The sheet cover of our 12 kV breaker needs an operating face. Positions are millimetres right of the cover's middle / above the rail.

1. The cover is flat, 588 wide, from 48 to 488 high. It has 3.8 mm holes at ±168 / 86, 296 and 470, reached from behind.
2. Two push buttons at ±70 / 271 have faces of 37 x 32 and, behind these, rims of 41 x 36 x 3. They travel 6.5 until the rim meets the cover, and must not tilt.
3. Flags 46 wide show at 0 and 109 / 405, without their side edges. A counter shows at 0 / 348, with a 22 x 8 display.
4. A hand crank must find a 10 mm hexagon at 157 / 202.
5. Flat ground for glued plates: 88 x 110 at -136 / 120, 44 x 110 at 158 / 120.
6. 220 V lies behind: it must not keep burning.
7. 800 a year.

Windows, button wells, screw bosses and a crank guide all belong on one face, so it is one injection moulding. ABS of class V0 stops burning by itself.

The depth follows from the buttons: 2.5 mm wall + 3 mm rim + 6.5 mm travel = 12 mm. Behind each opening a well surrounds the rim with 0.25 to 0.35 mm of play a side, over the whole travel. That centres a button but does not keep it square: the rim is only 3 mm thick and measures √(41² + 3²) = 41.1 mm across the diagonal of its section, less than the well's 41.5 mm, so the well never stops it from tilting. Pressed at its corner, a button tilts by about 5°, held only by its stem, which tapers from 8 to 6.8 mm, in an 8.2 mm hole of the cover. The cover's designer is therefore asked for a guide at each of these holes: a sleeve 12 mm across, with a bore of 8.2 mm, that reaches 20 mm behind the cover and keeps the tilt to about 2°. It can't be part of the fascia, as it would close the well through which the button goes in from behind. The fascia suits the sleeves as it is, because they lie wholly behind the cover. Until the cover has them, the buttons still tilt, which they must not. The well's walls are at most 1.45 mm thick, because thicker ones would leave sink marks on the front.

The flag windows are 33 x 22 mm, narrower than the 46 mm flags, which hides the flags' side edges. The counter's window is 24 x 9 mm, 2 mm wider than the display. A window 20 mm wide would hide 1 mm of it at each end.

Round the hexagon a collar narrows from 28 to 25 mm and leads the crank on.

Six blind bosses take 2.9 mm tapping screws from behind the cover, so no screw shows. The outer walls are drafted, and the front has recesses 0.4 mm deep.

The part in FreeCAD (millimetres):

```python
"""Fascia. x = 0 is the cover's middle, y = 0 the fascia's front, with the cover behind it toward +y, and z = 0 lies 4 mm below the rail."""

import math
import FreeCAD as App
import Part
from FreeCAD import Vector

SIDES = (-1, 1)
BACK = Vector(0, 1, 0)
COVER_Y = 8
FASCIA_Y, FASCIA_HALF, FASCIA_Z, FASCIA_WALL, FASCIA_RECESS = -4, 187, (62, 489), 2.5, 0.4
FASCIA_SCREWS = [(x, z) for x in (-168, 168) for z in (90, 300, 474)]
BUTTON_X = 70
BUTTON_Z = 275
BUTTON_W = 37
BUTTON_H = 32
BUTTON_FLANGE = (BUTTON_W + 4, BUTTON_H + 4)  # the button's rim, which runs in a well behind the front
MOTOR_SHAFT = (46, 174.7)
WORM_X, WORM_DISTANCE = 157, 31.5
WORM_Z = MOTOR_SHAFT[1] + WORM_DISTANCE
FLAG_SHAFT = (60, 412)
SPRING_FLAG_X = (86, 132)
COUNTER_Z = 350


def corner(before, here, after):
    """Start, middle and end of the arc that rounds a corner (u, v, radius)."""
    a, b, c = (Vector(p[0], p[1], 0) for p in (before, here, after))
    back, on = (a - b).normalize(), (c - b).normalize()
    half = back.getAngle(on) / 2
    reach = here[2] / math.tan(half)
    return [b + back * reach, b + (back + on).normalize() * (here[2] / math.sin(half) - here[2]), b + on * reach]


def outline(*points):
    """A closed outline; a third number rounds that corner."""
    corners = [corner(points[k - 1], p, points[(k + 1) % len(points)]) if len(p) > 2 and p[2] else [Vector(p[0], p[1], 0)] for k, p in enumerate(points)]
    edges = []
    for here, following in zip(corners, corners[1:] + corners[:1]):
        if len(here) == 3:
            edges.append(Part.Arc(*here).toShape())
        if (following[0] - here[-1]).Length > 1e-6:
            edges.append(Part.LineSegment(here[-1], following[0]).toShape())
    return Part.Wire(edges)


def rect(u0, u1, v0, v1, r=0):
    return outline((u0, v0, r), (u1, v0, r), (u1, v1, r), (u0, v1, r))


def window(centre, wide, high, r=0):
    return rect(centre[0] - wide / 2, centre[0] + wide / 2, centre[1] - high / 2, centre[1] + high / 2, r)


def upright(wire, y):
    """Stands an outline up in the XZ plane, at depth y."""
    return wire.rotated(Vector(0, 0, 0), Vector(1, 0, 0), 90).translated(BACK * y)


def pad(wire, start, end):
    return Part.Face(upright(wire, start)).extrude(BACK * (end - start))


def taper(first, start, last, end):
    return Part.makeLoft([upright(first, start), upright(last, end)], True, True)


def spin(wire, centre):
    """Revolves a section drawn in (radius, level)."""
    return Part.Face(wire.translated(centre)).revolve(centre, BACK, 360)


def button_well(s, room):
    return window((s * BUTTON_X, BUTTON_Z), *(size + 2 * room for size in BUTTON_FLANGE), 2 + room)


(low, high), half, wall, deep = FASCIA_Z, FASCIA_HALF, FASCIA_WALL, COVER_Y - FASCIA_Y

fascia = taper(rect(1 - half, half - 1, low + 1, high - 1, 4), 0, rect(-half, half, low, high, 5), deep)
fascia = fascia.makeFillet(wall + 1, [e for e in fascia.Edges if abs(e.CenterOfMass.y) < 0.01])
fascia = fascia.cut(taper(rect(1 + wall - half, half - wall - 1, low + wall + 1, high - wall - 1, 1.5), wall, rect(wall - half, half - wall, low + wall, high - wall, 2.5), deep))
fascia = fascia.makeFillet(0.8, [e for e in fascia.Edges if abs(e.CenterOfMass.y - wall) < 0.01])

boss = outline((1.2, wall - 1), (4, wall - 1), (4, wall), (2.9, wall, 0.6), (2.7, deep), (1.2, deep))
fascia = fascia.multiFuse([spin(boss, Vector(x, 0, z)) for x, z in FASCIA_SCREWS]).removeSplitter()

fascia = fascia.cut(pad(rect(-180, 180, 447, 483, 1), 0, FASCIA_RECESS))
for x, wide in ((-BUTTON_X, 41), (0, 55), (BUTTON_X, 41)):
    fascia = fascia.cut(pad(rect(x - wide / 2, x + wide / 2, low + 6, 447), 0, FASCIA_RECESS))
fascia = fascia.removeSplitter()

for s in SIDES:
    fascia = fascia.fuse(taper(button_well(s, 1.7), wall, button_well(s, 1.6), deep)).removeSplitter()
    fascia = fascia.cut(taper(button_well(s, 0.25), wall, button_well(s, 0.35), deep))
    fascia = fascia.cut(pad(window((s * BUTTON_X, BUTTON_Z), BUTTON_W + 0.6, BUTTON_H + 0.6, 1), 0, wall))
for x in (0, sum(SPRING_FLAG_X) / 2):
    fascia = fascia.cut(pad(window((x, FLAG_SHAFT[1] - 3), 33, 22, 1), 0, wall))
fascia = fascia.cut(pad(window((0, COUNTER_Z + 2), 24, 9, 0.5), 0, wall))

worm = Vector(WORM_X, 0, WORM_Z)
collar = outline((14, wall), (14.2, wall - 1), (17.5, wall - 1), (17.5, wall), (15.6, wall, 0.7), (14, deep - 1), (12.5, deep - 1))
fascia = fascia.fuse(spin(collar, worm)).removeSplitter()
fascia = fascia.cut(Part.makeCone(14.5, 14, wall, worm, BACK))

result = fascia.removeSplitter()
Part.show(result)
```
